This wall closes the back of a spin coater's welded steel cabinet, between side walls 783 mm apart, and is the rear side of a tub that must hold 64 mm of spilt resist or solvent. From the wall's middle and the cabinet floor, a 10 kg equipment panel fixes from behind with M4 screws at ±93 and ±257 mm, 273 and 718 mm high, and at ±372 mm, 423 and 573 mm high; its equipment, within ±361 mm and 285 to 706 mm high, must pass through the wall. Exhaust ducts of 101.6 mm meet it at 8 and 143 mm, 190 mm high, each with four M4 screws on an 88 mm square, and the deck lands at 738 mm with M6 studs at −343, −108 and 112 mm, 15 mm behind the front face, between side-wall flanges reaching in 26.5 mm; 40 a year.

The wall must be tight at the bottom and mostly open above. DC01 sheet of 1.5 mm, laser cut and folded, welds to the steel cabinet, needs no tools for 40 a year and is powder coated after welding.

The lowest holes belong to the exhaust ports and start over 140 mm above the floor, so the 64 mm spill never reaches an opening. The 724 × 428 mm window lets the panel's equipment in, but leaves strips of only 29.5 mm at the sides. Flanges of 20 mm, turned backward, stiffen these strips and lie against the side walls for welding.

A 28 mm top flange takes the deck's M6 studs in 8 mm holes, whose play lets three fixed studs find their places. It is 720 mm wide and so stops 5 mm short of the side walls' own flanges. The panel's twelve screws get pressed-in M4 nuts, because 1.5 mm of sheet would hold only two turns of thread.

The model, in build123d:

```python
"""Back wall. Its front face is y = 0; z = 0 is the ground, 27 mm under the cabinet floor."""

from build123d import *

UP = (0, 0, 1)
DOWN = (0, 0, -1)
RIGHT = (1, 0, 0)
BACK = (0, 1, 0)
ORIGIN = (0, 0, 0)
CUT = Mode.SUBTRACT
THIN, THICK = 1.5, 2
CLEAR = {3: 3.4, 4: 4.5, 5: 5.5, 6: 6.6}
CLINCH_HOLE = 5.4
CAB_W = 824
SKIN = 19
INNER_X = CAB_W / 2 - SKIN - THIN
FOOT_H = 25
FLOOR_Z = FOOT_H + THICK
RETURN = 20
TOP_FLANGE = 28
WALL_Y = 160
WINDOW_W, WINDOW_Z = 724, (307, 735)
PORT_Z, PORT_HOLE, CABINET_PORT_X, PROCESS_PORT_X = 217, 92, 8, 143
DUCT_PITCH = 88
DECK_Z = 770
UNDER_DECK = DECK_Z - THICK
CLEAT = (24, 510, 3)
CLEAT_STUDS = [(0, -220), (0, 0), (0, 235)]
BACK_CLEAT_AT, BACK_FLANGE_W = (-108, 175), 720  # the cleat, a strip welded under the deck, carries the three studs and lies on this wall's top flange
BACK_CLEAT_STUDS = [(BACK_CLEAT_AT[0] - y, BACK_CLEAT_AT[1]) for _, y in CLEAT_STUDS]
WALL_TOP = UNDER_DECK - CLEAT[2]
PANEL_SCREWS = [(x, z) for x in (-257, -93, 93, 257) for z in (300, 745)] + [(x, z) for x in (-372, 372) for z in (450, 600)]


def facing(at, way, across=None):
    """A place whose z points along way."""
    return Location(Plane(origin=at, x_dir=across or (BACK if abs(way[0]) > 0.9 else RIGHT), z_dir=way))


def level(points, z, about=(0, 0)):
    return [(about[0] + x, about[1] + y, z) for x, y in points]


def upright(points, y, about=(0, 0)):
    return [(about[0] + x, y, about[1] + z) for x, z in points]


def square(side):
    return [(x * side / 2, y * side / 2) for x in (-1, 1) for y in (-1, 1)]


def block(x0, x1, y0, y1, z0, z1, mode=Mode.ADD):
    with Locations(((x0 + x1) / 2, (y0 + y1) / 2, (z0 + z1) / 2)):
        Box(abs(x1 - x0), abs(y1 - y0), abs(z1 - z0), mode=mode)


def boss(d, length, points=(ORIGIN,), way=UP, mode=Mode.ADD):
    with Locations(*[facing(p, way) for p in points]):
        Cylinder(d / 2, length, align=(Align.CENTER, Align.CENTER, Align.MIN), mode=mode)


def drill(d, depth, points=(ORIGIN,), way=UP):
    boss(d, depth, points, way, CUT)


def section(plane, line, t, r):
    """The section of a sheet, t thick, that lies on the left of a line, with bends of inside radius r."""
    points = [Vector(*p) for p in line]
    ways = [(b - a).normalized() for a, b in zip(points, points[1:])]
    lefts = [Vector(-w.Y, w.X) for w in ways]
    edges = [Edge.make_line(points[k], points[k] + lefts[k] * t) for k in (0, -1)]
    for off in (0, t):
        last = points[0] + lefts[0] * off
        for k in range(1, len(ways)):
            a, b = lefts[k - 1], lefts[k]
            reach = r + t if ways[k - 1].cross(ways[k]).Z > 0 else -r
            centre = points[k] + (a + b) * (reach / (1 + a.dot(b)))
            arc = [centre + n * (off - reach) for n in (a, (a + b).normalized(), b)]
            edges += [Edge.make_line(last, arc[0]), Edge.make_three_point_arc(*arc)]
            last = arc[2]
        edges.append(Edge.make_line(last, points[-1] + lefts[-1] * off))
    return plane * Face(Wire(edges))


def fold(plane, line, t, start, end, r=None):
    """Folded sheet, from start to end along the plane's normal."""
    extrude(section(plane.offset(start), line, t, r or t), amount=end - start, dir=plane.z_dir)


with BuildPart() as p:
    fold(Plane.XY, [(-INNER_X, RETURN), (-INNER_X, 0), (INNER_X, 0), (INNER_X, RETURN)], THIN, FLOOR_Z, WALL_TOP - 4)
    fold(Plane.YZ, [(TOP_FLANGE, WALL_TOP), (0, WALL_TOP), (0, WINDOW_Z[1])], THIN, -BACK_FLANGE_W / 2, BACK_FLANGE_W / 2)
    drill(8, THIN, level(BACK_CLEAT_STUDS, WALL_TOP, (0, -WALL_Y)), DOWN)
    block(-WINDOW_W / 2, WINDOW_W / 2, 0, THIN, *WINDOW_Z, CUT)
    drill(CLINCH_HOLE, THIN, upright(PANEL_SCREWS, 0), BACK)
    for x in (CABINET_PORT_X, PROCESS_PORT_X):
        drill(PORT_HOLE, THIN, [(x, 0, PORT_Z)], BACK)
        drill(CLEAR[4], THIN, upright(square(DUCT_PITCH), 0, (x, PORT_Z)), BACK)

result = p.part
```
